This gear gives a lathe's feed box its three-to-one reduction: it slides with a keyed carrier and meshes, when wanted, with a 24-tooth gear of module 1.25 on a shaft 60 mm away. Counted from the shoulder of the carrier's sleeve, which is 26.03 mm in diameter and 19 mm long, a fork's 6 mm wide tongue stands centred at 13.2 mm with its tip 16 mm from the axis; with the slide at home a 48-tooth gear on the other shaft ends at -1 mm and the 24-tooth gear lies at 22 to 32 mm, and the slide stops at 0, 11 (neutral) and 22 mm. It passes up to 11.5 N m, the fork pushes with up to about 130 N, it runs in an oil bath, and 300 are needed a year.

The 60 mm centre distance and the 24-tooth mate call for 72 teeth, with a pitch diameter of 90 mm. The teeth are 10 mm wide and start at the shoulder. In neutral they lie at 11 to 21 mm, which leaves 1 mm to the small gear, and at home they stay 1 mm clear of the 48-tooth gear.

The fork's groove is part of the gear: 6.4 mm wide for the 6 mm tongue, and 31 mm in diameter at its bottom, half a millimetre inside the tongue's tip. A 50 mm collar, 2.6 mm thick, closes it. The collar lies well below the tooth roots, so the hob runs out over it.

The gear is pressed onto the sleeve over all 19 mm. To pass 11.5 N m, the fit needs only 11,500 / 13 / (π × 26 × 19 × 0.12) = 4.8 MPa. The tooth force is 11.5 / 0.045 = 256 N, which is light for C45; the teeth are hardened because they are slid into mesh. Square ends, 1.9 mm thick on a pitch of 3.93 mm, would butt against the small gear's teeth in 3.8 / 3.93 = 97% of positions. The ends on the groove's side, which enter first, are therefore bevelled at 45 degrees on both flanks, down to a ridge 0.33 mm wide at the pitch circle; that leaves at least 8.7 mm of full tooth. Against square teeth the ridges would still butt in most positions: their tips reach in beside the small gear's thick tooth roots, and leave it only about 2.8 degrees free in each pitch of 15, so that (15 - 2.8) / 15 = 81% are blocked. The small gear's designer is therefore asked to bevel the ends that face this gear in the same way. Ridge then meets ridge over about 6 degrees in 15, or 40%, where a touch of the lathe's jog button turns the teeth clear.

CAD program (FreeCAD, mm):

```python
"""Divider gear 72."""

import math
import FreeCAD as App
import Part
from FreeCAD import Vector


def polar(r, angle):
    return Vector(r * math.cos(math.radians(angle)), r * math.sin(math.radians(angle)), 0)


COLLAR_T = 2.6
FEED_M = 1.25
FEED_B = 10
FEED_GROOVE = 6.4
NOTCH = 1.8  # the depth, and half the width, of the notches that bevel the tooth ends


def toothed(module, count, phase=0):
    """A disc with 20 degree involute teeth, one of which stands at the angle phase."""
    pitch, angle = module * count / 2, math.radians(20)
    base, root, tip = pitch * math.cos(angle), pitch - 1.25 * module, pitch + module
    involute = lambda r: math.tan(math.acos(base / r)) - math.acos(base / r)
    thick = module * (math.pi / 2 - 0.05)
    half = lambda r: math.degrees(thick / pitch / 2 + involute(pitch) - involute(r))
    edges = []
    for k in range(count):
        middle = phase + 360 * k / count
        up, down = [[polar(r, middle + side * half(r)) for r in (root, (root + tip) / 2, tip)] for side in (-1, 1)]
        edges += [
            Part.Arc(*up).toShape(),
            Part.Arc(up[2], polar(tip, middle), down[2]).toShape(),
            Part.Arc(*reversed(down)).toShape(),
            Part.makeLine(down[0], polar(root, middle + 360 / count - half(root))),
        ]
    return Part.Face(Part.Wire(edges))


def notch(module, count, angle, z):
    """A 90 degree notch over the gap at this angle, in the face at z. It bevels the tooth ends on both sides, and stops just above the root."""
    out, across = polar(1, angle), polar(1, angle + 90)
    start = out * (module * (count / 2 - 1.15))
    corners = [start + across * y + Vector(0, 0, z - NOTCH + abs(y)) for y in (-NOTCH, 0, NOTCH, -NOTCH)]
    return Part.Face(Part.makePolygon(corners)).extrude(out * (3 * module))


count = 72
bore = 26
collar_z = FEED_B + FEED_GROOVE

teeth = toothed(FEED_M, count, 90 + 180 / count).extrude(Vector(0, 0, FEED_B))
# The ends on the groove's side enter the small gear first
teeth = teeth.cut(Part.makeCompound([notch(FEED_M, count, 90 + 360 * k / count, FEED_B) for k in range(count)]))
hub = Part.makeCylinder(31 / 2, collar_z)
collar = Part.makeCylinder(50 / 2, COLLAR_T, Vector(0, 0, collar_z))
hole = Part.makeCylinder(bore / 2, collar_z + COLLAR_T + 2, Vector(0, 0, -1))

result = teeth.multiFuse([hub, collar]).cut(hole).removeSplitter()
Part.show(result)
```
